Some users of a suction gripper will want to add a sensor that looks at the panel along the tool's axis. Provide a holder for a round sensor barrel of 20 mm, which the user can slide, turn and lock with hand tools. It mounts on the front of a 10 mm aluminium bar, which has a 22 mm hole on the axis and two 3.4 mm holes on a 34 mm circle, opposite each other. On the bar's back, a clip for the vacuum hose reaches 5.5 mm over the edge of the 22 mm hole. The hose comes from the tool's adapter, 34 mm behind the bar, where it leaves a hole on the axis and loops to take up the wrist's twist. From 1 mm in front of the bar, a 10 mm plate with a 100 mm round window surrounds the holder. The panel comes to 36 mm in front of the bar, and a little closer as the cups give. Loads are only the sensor's weight and the robot's jolts. 300 a year.

A plain ring does this. It is turned from 6061-T6 and anodised black, so that it reflects little into an optical sensor. The 22 mm bore continues the bar's hole, so the barrel can slide in both, but the hose clip stops it at the bar's rear face. From there to the panel is 46 mm, less what the cups give. For a longer barrel, the clip must first be turned half round on its screw, with the hose laid outside the hole; it then clears the hole by 3 mm. Even so, only a little more length fits: in the 34 mm behind the bar, the barrel and its lead must stay clear of the hose's loop, which the user must check at low speed over the whole twist.

Two M4 threads pass through the wall 15 mm from the rear face, 44° apart. Their screws push the barrel against the far side of the bore, which gives three places of contact and a firm hold. One screw would let it rock. The screws must be 20 mm long: the wall takes 12 mm, the gap to the barrel 1.9 mm and a lock nut 2.2 mm, together 16.1 mm, so the heads of 16 mm screws could stop on the nuts before the barrel is held. The 46 mm outside leaves a 12 mm wall, so the threads are long enough to be used often.

At 20 mm long, the ring stays 16 mm short of the panel, and the clamping screws' axes lie 4 mm in front of the plate, so a key reaches them over its face. Two M3 threads, 7 mm deep in the rear face, take the screws from the bar.

The part in CadQuery (millimetres):

```python
"""Sensor collar."""

import math
import cadquery as cq

PITCH = {3: 0.5, 4: 0.7}


def polar(radius, degrees):
    return radius * math.cos(math.radians(degrees)), radius * math.sin(math.radians(degrees))


COLLAR_D, COLLAR_BORE, COLLAR_L, COLLAR_PCD = 46, 22, 20, 34  # two screws with lock nuts clamp a user's sensor in it; none is fitted
SCREW_D, SCREW_DEPTH = 3, 7
CLAMP_D, CLAMP_Z = 4, 15

result = (
    cq.Workplane("XY")
    .circle(COLLAR_D / 2)
    .circle(COLLAR_BORE / 2)
    .extrude(COLLAR_L)
    .faces(">Z")
    .edges()
    .chamfer(1)
)

# tapped screw holes in the bottom face, each with its pilot drill's point
pilot = SCREW_D - PITCH[SCREW_D]
full = SCREW_DEPTH + 3 * PITCH[SCREW_D]
screw = (
    cq.Workplane("XZ")
    .polyline([
        (0, 0),
        (SCREW_D / 2, 0),
        (SCREW_D / 2, SCREW_DEPTH),
        (pilot / 2, SCREW_DEPTH),
        (pilot / 2, full),
        (0, full + 0.3 * pilot),
    ])
    .close()
    .revolve(360, (0, 0), (0, 1))
)
for y in (COLLAR_PCD / 2, -COLLAR_PCD / 2):
    result = result.cut(screw.translate((0, y, 0)))

# tapped clamp holes, through the wall into the bore
for a in (158, 202):
    plane = cq.Plane(origin=(*polar(COLLAR_D / 2, a), CLAMP_Z), xDir=(0, 0, 1), normal=(*polar(1, a), 0))
    clamp = cq.Workplane(plane).circle(CLAMP_D / 2).extrude(-((COLLAR_D - COLLAR_BORE) / 2 + 0.5))
    result = result.cut(clamp)
```
